Each front castor of an indoor delivery robot bolts up under a chassis plate of only 4 mm steel, and this part gives it a firm seat there. The castor's top plate is 100 × 85 × 3 mm, long side along the robot, with holes for M8 on 80 × 60 mm; its top must sit 10 mm below the chassis plate. A steel cross member hangs under the same plate, with its face 52 mm behind the swivel's axis; its end lies 20 mm from that axis toward the robot's middle, so it runs behind only the inner 22.5 mm of the castor's plate. On uneven floor one castor may carry 1,000 N, at 38 mm from its swivel in any direction. Plan for 600 pieces a year; castors get replaced in service from below.

Four millimetres of chassis are too thin for M8 threads that get used again, so the threads go into a 10 mm S235 pad, which also fills the height asked for. An M8 × 12 bolt through the castor's 3 mm plate has 9 mm of thread, more than its own diameter, and can be changed from below without a nut.

The worst tilt is 1,000 N × 38 mm = 38 N m. Across the 60 mm spacing that is 633 N on two bolts, about 320 N each; across the 80 mm spacing it is 475 N, about 240 N each. With the wheel askew one bolt takes the most, √(320² + 240²) = 400 N. The castor's push up against the pad eases this pull, so the sum is on the safe side.

The pad is 104 × 85 mm. The extra length over the castor's plate brings its end to the cross member, 52 mm from the swivel's axis, so it can be welded there as well as to the chassis plate. The two touch over only 14.5 mm, and the castor's plate ends 2 mm from the member, so these welds stand upright, 10 mm high: one at the pad's rounded corner, one at the member's end. A bead along the underside would keep the castor from seating. Corners have an 8 mm radius, and the middle has a 44 mm hole.

Laser cutting gives the outline and the holes, which are then tapped. The pad is tumbled, welded in and powder coated with the chassis, its threads plugged against the powder.

The model, in CadQuery:

```python
"""Castor pad."""

import cadquery as cq


def four(x, y): return [(i * x, j * y) for i in (-1, 1) for j in (-1, 1)]


CASTOR_PLATE, CASTOR_BOLTS, PAD_T = (100, 85), four(40, 30), 10

plate = (
    cq.Workplane("XY")
    .box(CASTOR_PLATE[0] + 4, CASTOR_PLATE[1], PAD_T, centered=(True, True, False))
    .edges("|Z")
    .fillet(8)
    .cut(cq.Workplane("XY").circle(22).extrude(PAD_T))
    .cut(cq.Workplane("XY").pushPoints(CASTOR_BOLTS).circle(8 / 2).extrude(PAD_T))
)

result = plate
```
